On the flank of a laboratory pump hangs a small enclosure for the timer that controls its drying valve. Datum: a point on the flat flank, x toward the pump's front, y up, z outward.

The flank has M4 tapped holes at (42, 22) and (-42, -22). A cable comes out of it at (-43, 0) through a grommet 14 mm wide that stands 1.5 mm proud. Inside goes a circuit board of 68 x 44 x 1.6 mm, with holes on a pattern of 60 x 36 for 2.9 mm tapping screws.

A rocker switch must be reached from above. It snaps into a 22 x 19.2 mm cut-out in a 2.5 mm wall and needs 22 mm behind it. The valve's cable arrives from the front through an M12 gland; provide a second such place as a spare. A separate lid closes the outer side. The box may stand out 45 mm without it. Splashes of water and ethanol, 24 V inside. One per pump, 3,000 a year.

Openings on three sides and posts inside make this a moulding, in flame-retardant PC-ABS with 2.5 mm walls. It measures 114 x 74 mm at the open side and is 35 mm deep, with 1° of draft toward the flank.

The switch goes in the top wall, and its tags reach down to about y = 15. The board therefore sits 10 mm below the middle, so its upper edge is at y = 12. Four posts hold it 9 mm off the flank.

Two 12.4 mm holes in the front wall take the glands; slides in the mould form these and the switch's cut-out.

A 16 mm hole clears the grommet. The fixing holes have bosses 4 mm high under the screw heads. Four corner posts take the lid's screws, and they are cored from behind so that the plastic stays thin and does not sink.

The part in FreeCAD (millimetres):

```python
"""Timer box."""

from math import radians, tan

import FreeCAD as App
import Part
from FreeCAD import Vector

switch_hole = (22, 19.2)
box_size = (114, 74)
box_h = 35
box_wall = 2.5
lid_screw, box_screws, feed_x = (52, 32), [(42, 22), (-42, -22)], -43
box_switch_x, box_switch_z, box_gland_ys, box_gland_z = -23, 19, (-14, 8), 16
board_y = -10
board_z = 9
board_screw = (30, 18)


def four(x, y):
    return [(i * x, j * y) for j in (-1, 1) for i in (-1, 1)]


def pin(d, z0, z1, draft=1):
    """A round pin of d at z0 that narrows toward z1."""
    h = abs(z1 - z0)
    return Part.makeCone(d / 2, d / 2 - h * tan(radians(draft)), h, Vector(0, 0, z0), Vector(0, 0, z1 - z0))


def rounded(x, y, r, z):
    """The outline of a rounded rectangle at z."""
    arcs = []
    for n, (i, j) in enumerate([(1, 1), (-1, 1), (-1, -1), (1, -1)]):
        center = Vector(i * (x / 2 - r), j * (y / 2 - r), z)
        arcs.append(Part.makeCircle(r, center, Vector(0, 0, 1), 90 * n, 90 * n + 90))
    edges = []
    for n, arc in enumerate(arcs):
        start = arc.Vertexes[-1].Point
        end = arcs[(n + 1) % 4].Vertexes[0].Point
        edges += [arc, Part.makeLine(start, end)]
    return Part.Wire(edges)


def slab(size, r, z0, z1, draft=0):
    """A rounded rectangle at z0 that narrows toward z1."""
    x, y = size
    inset = abs(z1 - z0) * tan(radians(draft))
    return Part.makeLoft(
        [rounded(x, y, r, z0), rounded(x - 2 * inset, y - 2 * inset, r - inset, z1)], True, True
    )


def box_openings(out=1):
    """The switch's cut-out in the top, and two gland holes in the front."""
    w, h = switch_hole
    corner = Vector(box_switch_x - w / 2, box_size[1] / 2 - 4, box_switch_z - h / 2)
    top = Part.makeBox(w, out + 4, h, corner)
    glands = [
        Part.makeCylinder(12.4 / 2, out + 4, Vector(box_size[0] / 2 - 4, y, box_gland_z), Vector(1, 0, 0))
        for y in box_gland_ys
    ]
    return [top, *glands]


inside = [v - 2 * box_wall for v in box_size]
body = slab(box_size, 5, box_h, 0, 1).cut(slab(inside, 2.5, box_h, box_wall, 1))

posts, holes = [], []
for x, y in four(*lid_screw):
    at = Vector(x, y, 0)
    # turned so that the cone's seam is buried in the wall
    post = pin(8, 1, box_h, 0.5).rotated(Vector(0, 0, 0), Vector(0, 0, 1), 0 if x > 0 else 180)
    posts.append(post.translated(at))
    holes.append(pin(2.4, box_h, box_h - 13, 0.55).translated(at))
    holes.append(pin(4.6, 0, box_h - 15, 0.5).translated(at))
for x, y in four(*board_screw):
    at = Vector(x, y + board_y, 0)
    posts.append(pin(6.5, 1, board_z).translated(at))
    holes.append(pin(2.4, board_z, box_wall + 0.3, 0.55).translated(at))
for x, y in box_screws:
    posts.append(pin(10, 1, 4).translated(Vector(x, y, 0)))
    holes.append(Part.makeCylinder(4.5 / 2, box_h, Vector(x, y, -1)))
# clears the grommet in the housing's flank
holes.append(Part.makeCylinder(16 / 2, box_h, Vector(feed_x, 0, -1)))

body = body.multiFuse(posts).removeSplitter()
result = body.cut(holes + box_openings()).removeSplitter()
Part.show(result)
```
